Between a robot's sheet-metal connector box and its removable plug plate, something must keep dust and splashes off the circuit boards, also after the plate has been off for service. The plate is 540 x 188 mm with 6 mm corners, the opening behind it is 500 x 148 mm and centred on it, and ten M6 screws pull the two 2 mm sheets together: four along each long side, at 87 and 260 mm either side of the middle and 84 mm above and below it, and one at the middle of each short side, 260 mm out. A year's need is 1,000.

Thin sheet bows between its screws, here up to 174 mm apart, so the seal has to be soft enough to follow it. I use flat closed-cell EPDM sponge rubber of a soft grade, 2 mm thick. Squeezed to 1.6 mm it is 20 % compressed and still has some spring where the sheets part a little. That takes roughly 0.03 N/mm², some 80 N per screw; solid rubber would take at least ten times as much and bow the plate off the seal between the screws. Nothing in the joint stops the screws at 1.6 mm, so each gets 0.4 of a turn once the plate touches the rubber (M6 has 1 mm pitch), and removable thread locker keeps it there.

It is one closed frame, because joints at the corners would be the first place to leak. Its outside follows the plate and its inside the opening, which gives a strip 20 mm wide all round.

The screws pass through the middle of that strip in 6.6 mm holes. They keep the gasket in place during fitting, and about 6.7 mm of rubber remains on either side of each hole.

A laser cuts it from sheet, so no die is needed.

CAD program (CadQuery, mm):

```python
"""Plate gasket. X runs along it and Y up; the origin lies 121 mm below its middle, level with the box's underside."""

import cadquery as cq


def grid(xs, ys):
    return [(x, y) for x in xs for y in ys]


gasket = 2
middle = (0, 121)
size = (540, 188)
window = (500, 148)
screws = grid((-260, -87, 87, 260), (37, 205)) + grid((-260, 260), (121,))
hatch_corner = 6
box_screw_clear = 6.6


def rounded_plate(size, corner, thickness):
    """It lies under z = 0."""
    return (
        cq.Workplane("XY")
        .center(*middle)
        .rect(*size)
        .extrude(-thickness)
        .edges("|Z")
        .fillet(corner)
    )


result = (
    rounded_plate(size, hatch_corner, gasket)
    .cut(rounded_plate(window, 2, gasket))
    .cut(cq.Workplane("XY").pushPoints(screws).circle(box_screw_clear / 2).extrude(-gasket))
)
```
